Design the shaft that takes torque from a hollow-shaft worm gearbox to the chain sprocket of a servo hoist. Datum: the middle of the sprocket; plus is toward the gearbox.

- Sprocket hub: 30 mm bore, −22 to +22 mm, keyway for an 8 x 7 key.
- Loose spacer on the shaft: 22 to 65 mm.
- Gearbox: hollow shaft of 30 mm bore, 65 to 181 mm, keyway for an 8 x 7 key. It holds the whole stack endways, by a washer and an M10 screw at 181 mm.
- Outer bearing: 6305 (25 x 62 x 17 mm), from −64 to −47 mm, free to slide in its housing.

Rated load is 137 N m with 3.6 kN of chain pull. A stall can reach 293 N m and 7.7 kN. The hoist reverses at every lift. The shaft goes in from the bearing's side. 60 a year, in a dry housing.

Torque and bending peak together under the sprocket. Between the bearing and the gearbox's mouth the chain bends the shaft by 3.6 kN x 55.5 x 65 / 120.5 mm = 108 N m. At the 30 mm seat, less its keyway, that is 47 MPa, with 28 MPa of torsion. A stall roughly doubles both, so I choose 42CrMo4.

The shaft is turned from bar, 245 mm long. A 36 mm collar ends at −22 mm. Against it the end screw pulls sprocket, spacer and hollow shaft into one stack. The shaft stops at 180 mm, 1 mm short of the hollow shaft, so the washer clamps the stack and not the shaft's own end.

Two keyways, 4 mm deep, take keys 40 and 90 mm long, because a friction fit that slipped would let the load fall. The bearing's journal is ground to 25.01 mm for a tight inner ring, and the long seat to 29.98 mm so that everything slides on. A 32 mm shoulder backs the bearing.

The part in OpenSCAD (millimetres):

```openscad
// Sprocket shaft.

$fn = 96;
eps = 0.01;

SIDE_PLATE = 20;
Y_PLATE = 47;
GEARBOX_WIDTH = 112;
Y_GEARBOX = Y_PLATE + SIDE_PLATE;
Y_WORM = Y_GEARBOX + GEARBOX_WIDTH / 2;
DRIVE_SHAFT = 30;
HUB_HALF = 22;
KEY = [8, 7, 40];        // width, height, length
WHEEL_KEY = [8, 7, 90];
KEYWAY_DEPTH = 4;
Y_HUB = [Y_GEARBOX - 2, Y_GEARBOX + GEARBOX_WIDTH + 2];
SHAFT_BEARING = [25, 62, 17];  // bore, outside diameter, width
THREAD = 10;
TAP_DRILL = 8.5;

start = -Y_PLATE - SHAFT_BEARING[2] - 1;
end = Y_HUB[1] - 1;
SHAFT_COLLAR = 36;
SHAFT_SHOULDER = 32;
JOURNAL = SHAFT_BEARING[0] + 0.01;  // ground to k5
HUB_SEAT = DRIVE_SHAFT - 0.02;      // ground to g6

// From the bearing's end to the gearbox's, as [diameter, z]; z = 0 is the middle of the chain.
shaft_steps = [
    [JOURNAL - 2, start],
    [JOURNAL, start + 1],
    [JOURNAL, -Y_PLATE],
    [SHAFT_SHOULDER, -Y_PLATE],
    [SHAFT_SHOULDER, -Y_PLATE + 4],
    [SHAFT_COLLAR, -Y_PLATE + 6],
    [SHAFT_COLLAR, -HUB_HALF],
    [HUB_SEAT, -HUB_HALF],
    [HUB_SEAT, end - 1],
    [HUB_SEAT - 2, end]
];

// A turned solid about z, from half its section as [diameter, z].
module turned(profile) {
    rotate_extrude()
        polygon([for (p = profile) [p[0] / 2, p[1]]]);
}

// A blind thread that goes down from z = 0, with the tap drill's run-on and point under it.
module tap_blind(thread, core, depth) {
    floor_depth = depth + 3 * (thread - core);
    turned([
        [0, -floor_depth - core / 2 * tan(20)],
        [core, -floor_depth],
        [core, -depth],
        [thread, -depth],
        [thread, eps],
        [0, eps]
    ]);
}

// A key on the floor of its keyway; the shaft lies along z, and the key toward +x.
module keyway(key, shaft, z) {
    translate([shaft / 2 - KEYWAY_DEPTH, 0, z])
        rotate([90, 0, 90])
            linear_extrude(key[1])
                hull()
                    for (side = [-1, 1])
                        translate([0, side * (key[2] - key[0]) / 2])
                            circle(d = key[0]);
}

difference() {
    turned(concat([[0, start]], shaft_steps, [[0, end]]));
    keyway(KEY, DRIVE_SHAFT, 0);
    keyway(WHEEL_KEY, DRIVE_SHAFT, Y_WORM);
    translate([0, 0, end])
        tap_blind(THREAD, TAP_DRILL, 22);
}
```
